In each foot of a toy robot, a motor lies at right angles to the gear shafts. This gear takes its drive round the corner at 3 to 1 and passes it on at 4 to 1.

It runs free on a fixed 2 mm steel pin. Measure along the pin from the motor's axis, which crosses it. One end wall is at -7.9 mm, the other at +3.15 mm.

The motor's pinion has 10 teeth, module 0.5, shifted out by 0.35, and covers 3.9 to 9.9 mm from the pin's centre. Its root radius is 2.07 mm and its tip radius 3.15 mm.

The next gear has 36 teeth, module 0.5, shifted in by 0.35. Its centre is 11.25 mm away and its teeth lie from -7.3 to -4.95 mm. From there to -1.6 mm it has a hub of 5.4 mm.

Speed is 1,100 rpm, greased. With the motor stalled, this gear passes on 7 N mm. We make 300,000 a year.

Three to one on 10 teeth asks for 30, and four to one on 36 asks for 9. Both sets are moulded as one acetal piece, so no press fit has to carry the torque.

The 30 teeth stand on the face of a disc, between 7.3 and 8.3 mm radius, where the motor's pinion passes over them. The disc's rim, at 8.35 mm, clears the next gear's hub by 0.2 mm.

The 9 spur teeth are 3.3 mm long and overlap the next gear's 2.35 mm on both sides. They are shifted out by 0.35, which thickens their roots. Stalled, they carry 7 / 2.25 = 3 N, about 9 MPa.

Depth of mesh depends on where the gear sits along its pin. A 4 mm hub at one end and the teeth at the other run between the walls with 0.08 mm of float each way, less than the 0.12 mm of clearance at the tooth tips. The bore is 2.15 mm.

The part in CadQuery (millimetres):

```python
"""Crown gear."""

import math
import cadquery as cq

MODULE, BACKLASH, SHIFT = 0.5, 0.06, 0.35
MOTOR_TEETH = 10
CROWN_TEETH = 30
SMALL_TEETH = 9
SHAFT_D = 2
SHAFT_PLAY = 0.15
GEAR_HUB = 4
CROWN_LAYERS = (-4.5, -3.3, -2.2)
CROWN_FACE = (7.3, 8.3)
SHAFT_SEAT = 3.15
CROWN_FLOAT = 0.08
BOX_ROOM = 7.9


def polar(radius, angle):
    return radius * math.cos(math.radians(angle)), radius * math.sin(math.radians(angle))


def half_tooth(teeth, radius):
    """Half the angle of a 20 degree involute tooth at a radius. Pinions are shifted out and wheels in; the wheels give the backlash."""
    shift, pressure, pitch = math.copysign(SHIFT, 17 - teeth), math.radians(20), MODULE * teeth / 2
    thick = MODULE * (math.pi / 2 + 2 * shift * math.tan(pressure)) - BACKLASH * (shift < 0)
    involute = lambda a: math.tan(a) - a
    return math.degrees(thick / 2 / pitch + involute(pressure) - involute(pressure_at(teeth, radius)))


def pressure_at(teeth, radius):
    return math.acos(min(MODULE * teeth / 2 * math.cos(math.radians(20)) / radius, 1))


def toothed(teeth, height):
    """A gear's outline at a height, with a tooth on +x. A pinion's tips are cut back before they come to a point."""
    shift, pitch = math.copysign(SHIFT, 17 - teeth), MODULE * teeth / 2
    root, tip = pitch + MODULE * (shift - 1.2), pitch + MODULE * (1 + min(shift, 0.15))
    radii = [root, (root + tip) / 2, tip]
    profile = cq.Workplane("XY", origin=(0, 0, height)).moveTo(*polar(root, -half_tooth(teeth, root)))
    for k in range(teeth):
        turn = 360 * k / teeth
        up, down = ([polar(r, turn + way * half_tooth(teeth, r)) for r in radii[::-way]] for way in (-1, 1))
        profile = (
            profile.threePointArc(up[1], up[2])
            .lineTo(*down[0])
            .threePointArc(down[1], down[2])
            .lineTo(*polar(root, turn + 360 / teeth - half_tooth(teeth, root)))
        )
    return profile.close()


def face_tooth(radius):
    """A face tooth's section at a radius: the rack that rolls on the motor's pinion there."""
    rolling = radius * MOTOR_TEETH / CROWN_TEETH
    half = rolling * math.radians(180 / MOTOR_TEETH - half_tooth(MOTOR_TEETH, rolling)) - BACKLASH
    lean = math.tan(pressure_at(MOTOR_TEETH, rolling))
    foot, land = [(half - (z + rolling) * lean, z) for z in CROWN_LAYERS[1:]]
    corners = [land, foot, (-foot[0], foot[1]), (-land[0], land[1])]
    return cq.Workplane("YZ", origin=(radius, 0, 0)).polyline(corners).close().val()


(back, root, _), (inner, outer) = CROWN_LAYERS, CROWN_FACE
start, end = CROWN_FLOAT - BOX_ROOM, SHAFT_SEAT - CROWN_FLOAT

body = (
    cq.Workplane("XZ")
    .polyline([
        (0, back),
        (outer + 0.05, back),
        (outer + 0.05, root),
        (GEAR_HUB / 2, root),
        (GEAR_HUB / 2 - 0.07, end),
        (0, end),
    ])
    .close()
    .revolve(360, (0, 0), (0, 1))
)
pinion = toothed(SMALL_TEETH, start).extrude(back - start)

tooth = cq.Solid.makeLoft([face_tooth(radius) for radius in (inner, (inner + outer) / 2, outer)], True)
crown = cq.Workplane("XY").polarArray(0, 0, 360, CROWN_TEETH).eachpoint(lambda loc: tooth.moved(loc))

bore = cq.Workplane("XY", origin=(0, 0, start)).circle((SHAFT_D + SHAFT_PLAY) / 2).extrude(end - start)

result = body.union(pinion).union(crown).cut(bore)
```
